- The whole left side of a robot figure's torso. Through this opening the fitter reaches the bolts of the arm on the far side, so it is put on late and must come off again.
- 300 per year; hidden under a cloth jacket; steam.
- Datum: middle of the torso's foot on that side; y back, z up.
- It fits inside a sheet rolled over both shoulders: inner faces at y ±87.5, underside of the top at z 540.5, inside radius 63.5 at both shoulders.
- M4 threads in two welded angle posts: y ±69.5, z 60 and 280.
- A hollow steel stub that fills the jacket's empty sleeve is welded to its outside: 100 deep, from z 240 to 519, standing 30 proud. It carries only cloth.
- The control box stands beside it, 31 mm from its outside: y -68 to 82, from z 0 to 57.6. It is fitted after the panel, and stays when the panel comes off.

One large opening is what the fitter needs, so the side is a single panel from the foot to the shoulders, not a lower door under a fixed part.

It is flat 1.5 mm 304, laser-cut. Stainless suits the steam and welds to the stub. 

The outline follows the rolled sheet with a gap of 0.5 mm: 174 mm wide, 540 mm high, with 63 mm radii at the shoulders. The panel goes straight in from the side for the last 20 mm, and no wide gap shows through the cloth. With the control box in place it comes off 20 mm outward and then up, over the box, and goes back the same way.

Four 5.2 mm holes meet the posts' M4 threads with room for welding errors. They sit 19.5 mm outside the stub's edges, so a driver reaches them with the stub in place. The lower two lie only 2.4 mm above the control box's lid; once the box is on, they need the short arm of an angled key. Above z 280 nothing holds the panel. With only a sleeve to carry, that is acceptable, though the top edge can spring a little.

CAD program (FreeCAD, mm):

```python
"""Left flank, drawn lying flat: x runs to the back and y up from the middle of the foot; the inner face is on z = 0, and the stub's side looks to +z."""

import FreeCAD as App
import Part
from FreeCAD import Vector

SKIN = 1.5
WIDE = {4: 5.2, 5: 6.2}  # clearance holes that meet the threads of a welded frame
SEAM = 0.5  # between a panel and the skin round it
RAIL_HOLE = 18  # line of the holes in an angle, from its heel
TORSO_D = 178
TORSO_H = 542
SHOULDER_R = 65
CORE_D = TORSO_D - 2 * SKIN
SKIN_SCREWS = (60, 280)
BOTH = (-1, 1)


def holes(shape, points, d, depth=60):
    """Through holes, square to the plane and reaching that far to each side of it."""
    return shape.cut([Part.makeCylinder(d / 2, 2 * depth, Vector(x, y, -depth)) for x, y in points])


FLANK_HOLES = [(side * (CORE_D / 2 - RAIL_HOLE), z) for side in BOTH for z in SKIN_SCREWS]

depth = CORE_D - 2 * SEAM
height = TORSO_H - SKIN - SEAM

part = Part.makeBox(depth, height, SKIN, Vector(-depth / 2, 0, 0))
shoulders = [
    e for e in part.Edges
    if abs(e.CenterOfMass.y - height) < 1e-4 and abs(e.CenterOfMass.z - SKIN / 2) < 1e-4
]
part = part.makeFillet(SHOULDER_R - SKIN - SEAM, shoulders)
part = holes(part, FLANK_HOLES, WIDE[4])

result = part
Part.show(result)
```
